- Ballast that sets the level and lift of a hovering underwater vehicle. Eight are fitted, and users move or remove them by hand.
- They hang under a 6 mm plate of bare aluminium, which carries a zinc anode, with two rows of tapped M4 holes. The rows are 66 mm apart and the pitch along them is 16 mm. Weights must fit at neighbouring stations.
- Together the eight must weigh 1.0 to 1.2 kg in water.
- The vehicle rights itself in roll with only 1.6 N·m/rad. Some way of correcting a lean of about half a degree, without extra parts, is wanted.
- Nothing may stick out below the weight to catch on the tank floor.
- Wet for hours, in fresh and sometimes salt water, and handled often.
- 16 a year.

Eight pieces sharing 1.0 to 1.2 kg in water means about 0.14 kg each. Stainless 316 is dense, needs no paint that handling would chip, and comes as 15 mm square bar. That width leaves 1 mm between neighbours at the 16 mm pitch. Sawn to 90 mm, the bar weighs 155 g, or 136 g in water, so eight give 1.09 kg. In salt water, stainless steel makes the bare aluminium that it touches corrode; the plate's zinc anode is there to be eaten instead, and must be replaced before it is used up.

The two 4.5 mm holes are 66 mm apart but sit 5 mm off the bar's middle. Turning a weight end for end therefore shifts its mass by 10 mm: 0.136 × 9.81 × 0.010 / 1.6 = 0.008 rad, or about half a degree of roll. No extra part is needed.

Counterbores 8 mm wide and 5 mm deep sink the 4 mm high M4 heads. The 10 mm left under each head lets a 16 mm screw use the plate's full 6 mm of thread. The bars are tumbled and passivated.

The part in CadQuery (millimetres):

```python
"""Trim weight, drawn upside down: z = 0 lies against the plate's underside, and the counterbores face down in use."""

import cadquery as cq

SIDES = (-1, 1)
CLEAR = {2.5: 2.9, 3: 3.4, 4: 4.5}  # clearance holes
FORK_X = 33
WEIGHT_W, WEIGHT_L, WEIGHT_OFFSET = 15, 90, 5  # ballast, which leaves about 0.6 N of lift; a weight turned end for end rolls the vehicle 0.5 degrees
M4_SINK, M4_SINK_D = 5, 8  # counterbores
WEIGHT_HOLES = [(x * FORK_X - WEIGHT_OFFSET, 0) for x in SIDES]

result = (
    cq.Workplane("XY")
    .box(WEIGHT_L, WEIGHT_W, WEIGHT_W, centered=(True, True, False))
    .faces(">Z")
    .workplane(origin=(0, 0, WEIGHT_W))
    .pushPoints(WEIGHT_HOLES)
    .cboreHole(CLEAR[4], M4_SINK_D, M4_SINK)
)
```
